In a hot melt pump, a plunger 19.96 mm across slides 30 mm up and down in this barrel, which hangs in the tank's glue at 180 °C. Pressure inside reaches 100 bar. Its upper end screws into a pump head with an M26 × 1.5 thread; the head's O-ring recess is 27 mm across and 3 mm deep, for a 24 × 2 ring, and 10 mm of neck may enter. The lower end receives a foot valve with an M24 × 1.5 thread, a 22 × 2 O-ring and a head 30 mm across and 8 mm high. Above its head the valve reaches 18 mm into the barrel, and the plunger comes down to 102 mm below the pump head. The tank's floor is 146 mm below the pump head, and the valve should draw from about 10 mm above it. 200 barrels are built a year.

The length follows from the tank: 146 − 10 − 8 = 128 mm below the head, plus the 10 mm neck. The bore must stay round and resist wear, so I turn it from 42CrMo4, bought quenched and tempered, and ream it to 20 mm. That gives the plunger 0.04 mm of clearance.

The outside is 30 mm, flush with the foot valve. The thinnest walls are at the seals: 2.5 mm around the lower recess and 2 mm at the neck. Both see about 50 MPa of hoop stress at 100 bar (10 × 12.5 / 2.5 and 10 × 10 / 2). The lead-in and the outer chamfer thin the recess's very edge to 1.4 mm, which sees at most 94 MPa (10 × 13.1 / 1.4). All this is far below this steel's yield.

A lead-in at the bore's start lets the plunger enter unharmed. The one at the lower recess opens to 26.2 mm, because the foot valve's ring is 26 mm across (22 + 2 × 2): a lead-in of 25.6 mm would be 0.4 mm too small, and its edge could cut the ring. It is 1 mm deep, which leaves 2 mm of straight recess for the ring to seal on. Two flats, 27 mm across and 14 mm long, sit 20 mm below the head, so a spanner can tighten the barrel.

CAD program (build123d, mm):

```python
"""Pump barrel. z = 0 is its lower end, where the foot valve enters; the pump head's underside is at z = 128."""

import math
from typing import NamedTuple
from build123d import *

X, Y, Z = Vector(1, 0, 0), Vector(0, 1, 0), Vector(0, 0, 1)
SIDES = (-1, 1)


class Bore(NamedTuple):
    """A hole from the face at `at`. Its depth is that of the full diameter."""
    at: tuple
    way: Vector
    d: float
    depth: float
    flat: bool = False  # flat floor in place of the drill's point
    fit: bool = False  # H7, reamed or bored
    mouth: float = 0  # diameter of the countersink or lead-in
    thread: tuple = ()  # major diameter, pitch, depth; as deep as the hole if it runs through
    cone: float = 45  # angle of the mouth to the axis


class Step(NamedTuple):
    """One diameter of a turned piece, up to the height `to`."""
    d: float
    to: float
    pitch: float = 0
    sides: int = 0  # 6 or 4: d is across the flats
    lead: float = 0.5  # chamfer, if it is the first or the last step
    ramp: float = 0  # diameter at the upper end, from which a seal rides up


M12_PLUG, M14, M16, M20, M22, M24, M26, M28 = ((d, 1.5) for d in (12, 14, 16, 20, 22, 24, 26, 28))
SEAL_CONE, RAMP_CONE = 30, 15  # lead-ins for seals, in bores and on rods


def tapped(at, way, thread, depth, drilled=None, flat=False):
    d, pitch = thread
    return Bore(at, way, round(d - pitch + 0.01, 1), drilled or depth + 3 * pitch, flat, thread=(d, pitch, depth))


def reamed(at, way, d, depth, lead=0.3):
    return Bore(at, way, d, depth, True, True, d + 2 * lead if lead else 0)


def eased(hole, lead=0.3):
    """With a lead-in for a seal."""
    return hole._replace(mouth=hole.d + 2 * lead, cone=SEAL_CONE)


PUMP_BORE = 20
RING_GROOVE = 3
FLATS_L = 14
FLATS_DROP = 20
BARREL_L = 128
BARREL_FLATS = 27
BARREL_SPANNER = (BARREL_FLATS, BARREL_L - FLATS_DROP - FLATS_L, BARREL_L - FLATS_DROP)  # across, from, to
BARREL = [Step(30, BARREL_L), Step(24, BARREL_L + RING_GROOVE), Step(26, BARREL_L + 10, 1.5, lead=1)]
BARREL_HOLES = [eased(Bore((0, 0, 0), Z, 25, RING_GROOVE, True), 0.6),  # opens wider than the foot valve's ring, 26 across
                tapped((0, 0, RING_GROOVE), Z, M24, 10, 16, True),
                eased(reamed((0, 0, RING_GROOVE + 16), Z, PUMP_BORE, BARREL_L - 8), 0.5)]


def aim(at, way, x=None):
    """A place at `at` whose z points along `way`."""
    return Location(Plane(origin=at, z_dir=way, x_dir=x or (Y if abs(way.X) > 0.9 else X)))


def outline(plane, points):
    with BuildSketch(plane) as sketch:
        with BuildLine():
            Polyline(*points, close=True)
        make_face()
    return sketch.sketch


def block(x0, x1, y0, y1, z0, z1, mode=Mode.ADD):
    with Locations(((x0 + x1) / 2, (y0 + y1) / 2, (z0 + z1) / 2)):
        Box(abs(x1 - x0), abs(y1 - y0), abs(z1 - z0), mode=mode)


def hexagon(across, z0, z1, at=Location(), sides=6):
    with BuildSketch(Plane(at).offset(z0)) as sketch:
        RegularPolygon(across / 2, sides, major_radius=False, rotation=45 * (sides == 4))
    extrude(sketch.sketch, z1 - z0)


def spanner_flats(across, z0, z1):
    for s in SIDES:
        block(s * across / 2, s * across, -across, across, z0, z1, Mode.SUBTRACT)


def spin(points, at=Location(), mode=Mode.ADD):
    """Revolves (radius, height) points about the z axis of `at`."""
    plane = Plane(at)
    revolve(outline(Plane(at * Location(Plane.XZ)), points), Axis(plane.origin, plane.z_dir), mode=mode)


def drill(holes):
    for h in holes:
        r, wall = h.d / 2, []
        top = h.thread[0] / 2 if h.thread else r
        wall += [(h.mouth / 2, 0), (top, (h.mouth / 2 - top) / math.tan(math.radians(h.cone)))] if h.mouth else [(top, 0)]
        wall += [(top, h.thread[2]), (r, h.thread[2])] if h.thread else []
        tip = 0 if h.flat else r / math.tan(math.radians(59))
        floor = [(0, h.depth)] if h.thread and h.thread[2] == h.depth else [(r, h.depth), (0, h.depth + tip)]
        shape = dict.fromkeys((round(u, 6), round(v, 6)) for u, v in [(0, 0), *wall, *floor])
        spin([*shape], aim(h.at, h.way) * Rot(0, 0, 30), Mode.SUBTRACT)


def ramp_length(s):
    return (s.d - s.ramp) / 2 / math.tan(math.radians(RAMP_CONE))


def turn(steps):
    """A stepped round along z from 0, chamfered at both ends."""
    points, z = [(0, 0)], 0
    for k, s in enumerate(steps):
        r = s.d / 2 - bool(s.sides)
        points += [(r - s.lead, z), (r, z + s.lead)] if k == 0 else [(r, z)]
        points += [(r, s.to - s.lead), (r - s.lead, s.to)] if k == len(steps) - 1 else [(r, s.to)]
        if s.ramp:
            points[-1:] = [(r, s.to - ramp_length(s)), (s.ramp / 2, s.to)]
        z = s.to
    spin([*dict.fromkeys(points), (0, z)])
    for below, s in zip([0, *(s.to for s in steps)], steps):
        if s.sides:
            hexagon(s.d, below, s.to, sides=s.sides)


steps = BARREL
holes = BARREL_HOLES
flats = BARREL_SPANNER

with BuildPart() as part:
    turn(steps)
    if flats:
        spanner_flats(*flats)
    drill(holes)

result = part.part
```
